This is the washable cloth under a robot's mop carrier. Datum: the robot's centre on the floor, x forward.

The carrier is laid out on a circle of 163 mm radius, cut off at x −152 and x −52, with corners of 45 mm radius at the rear and 22 mm at the front. Its underside is 3 mm above the floor and has a shallow recess, 0.8 mm deep, 2.2 mm inside that outline. Only the carrier's own front corners are fuller, with a radius of about 7 mm. Hook tape in the recess holds the cloth by loop tape sewn to its upper side, in three strips of 9 by 80 mm. Hooks and loops together are 0.8 mm thick. Water drips through the carrier at x −70, at y −45, 0 and 45.

Wiping should also reach ahead of the carrier, between the drive wheels, whose inner faces are at y ±110. The brush guard begins at x 3.5. Neither may catch the cloth.

It must soak up and spread water, and survive washing. A binding 5 mm wide will be sewn round its edge. We need 300,000 a year with the robots.

The cloth is a flat blank, so it is cut from fabric on a steel-rule die. It is 3 mm thick, which together with the tape fills the 3.8 mm between recess and floor. Elsewhere in the recess, 0.8 mm stays free above the cloth, so the carrier doesn't press it down there. The carrier's front rim, 3 mm above the floor, just touches the cloth where the tongue passes under it.

Its rear part follows the outline on which the carrier is laid out, 2.4 mm inside, so it covers the recess to within 0.2 mm and stays under the carrier.

In front, a tongue 194 mm wide runs forward to x −7. It stays 13 mm clear of each wheel and 10 mm clear of the brush guard. Its front corners are rounded by 7 mm, and the inner corners where it meets the wider part by 4 mm. The binding can then follow the edge without a sharp turn.

All three drip points lie well inside the blank, so water spreads before it reaches an edge.

The tongue has no carrier above it. Whether it folds under on a rug's edge has to be tested.

The model, in FreeCAD:

```python
"""Mop cloth."""

import FreeCAD as App
import Part
from FreeCAD import Vector

MOP_R = 163
MOP_X = (-152, -52)
MOP_TONGUE = (-7, 97)
CLOTH = 3


def upright(shape, x, y):
    """The vertical edges of the cloth at x and at y on both sides."""
    return [e for e in shape.Edges
            if abs(e.CenterOfMass.z - CLOTH / 2) < 0.1
            and abs(e.CenterOfMass.x - x) < 0.1
            and abs(abs(e.CenterOfMass.y) - y) < 0.1]


def mop(grow=0, tip=22):
    r = MOP_R + grow
    x0, x1 = MOP_X[0] - grow, MOP_X[1] + grow
    body = Part.makeCylinder(r, CLOTH).common(
        Part.makeBox(x1 - x0, 400, CLOTH, Vector(x0, -200, 0)))
    body = body.makeFillet(tip + grow, upright(body, x1, (r**2 - x1**2) ** 0.5))
    return body.makeFillet(45 + grow, upright(body, x0, (r**2 - x0**2) ** 0.5))


def tongue():
    x0 = MOP_X[1] - 20
    x1, y = MOP_TONGUE
    body = Part.makeBox(x1 - x0, 2 * y, CLOTH, Vector(x0, -y, 0))
    return body.makeFillet(7, upright(body, x1, y))


# Flat, without pile
cloth = mop(-2.4).fuse(tongue()).removeSplitter()
cloth = cloth.makeFillet(4, upright(cloth, MOP_X[1] - 2.4, MOP_TONGUE[1]))

result = cloth
Part.show(result)
```
